A small servo in a robot's wrist fork drives a toothed belt. This part carries the motor and lets the fitter tension the belt. Origin: motor axis, x along the belt.

- Motor: pilot Ø50 x 3 mm, flange 6 mm thick with four M5 screws on Ø70 at 45°, put in from the motor's side. Its shaft stands out 30 mm from the flange.
- The pulley on that shaft is 21 mm long, must clear the part by 1 mm and must sit wholly on the shaft.
- Fork: a flat seat in a recess of 92 x 101 mm with 9 mm corners; M5 threads at (±30, ±42).
- The belt needs about 3 mm of adjustment each way.
- Peak belt pull is 160 N, plus tension.
- Dry, closed room. 300 a year.

Thickness comes first, because shaft length is short. The pulley needs 21 mm and 1 mm of air, so the 30 mm shaft leaves 8 mm at most. I take 6 mm, which ends the pulley 2 mm inside the shaft's tip. The same 6 mm gives the M5 motor screws 1.2 diameters of thread.

S235 sheet holds those threads and is stiff enough for a pull of a few hundred newtons. Laser cutting makes the outline, the pilot hole and the slots in one pass, and the threads are tapped afterwards. Zinc protects it.

Four slots, 5.5 mm wide, allow 3 mm of travel each way along the belt. The plate is 84 mm long in the 92 mm recess, so it has 4 mm at each end and the slots stop it first. The pilot hole is Ø50.3: a loose fit is enough, as the belt takes up small errors of place.

CAD program (CadQuery, mm):

```python
"""J5 motor plate."""

import cadquery as cq

CLEAR = {3: 3.4, 4: 4.5, 5: 5.5, 6: 6.6, 8: 9, 10: 11, 12: 13.5, 16: 18}
SERVO_400 = dict(pilot=50, circle=70, tap=5)
MOTOR_PLATE, MOTOR_PLATE_T, MOTOR_PLATE_SLOTS = (84, 98), 6, (60, 84)

plate = (
    cq.Workplane("XY")
    .rect(*MOTOR_PLATE)
    .extrude(MOTOR_PLATE_T)
    .edges("|Z")
    .fillet(9)
)

result = (
    plate.faces(">Z")
    .workplane(origin=(0, 0, MOTOR_PLATE_T))
    .tag("top")
    .hole(SERVO_400["pilot"] + 0.3)
    # the slots tension the belt
    .workplaneFromTagged("top")
    .rarray(*MOTOR_PLATE_SLOTS, 2, 2)
    .slot2D(6 + CLEAR[5], CLEAR[5])
    .cutThruAll()
    # motor threads
    .workplaneFromTagged("top")
    .polarArray(SERVO_400["circle"] / 2, 45, 360, 4)
    .hole(SERVO_400["tap"])
)
```
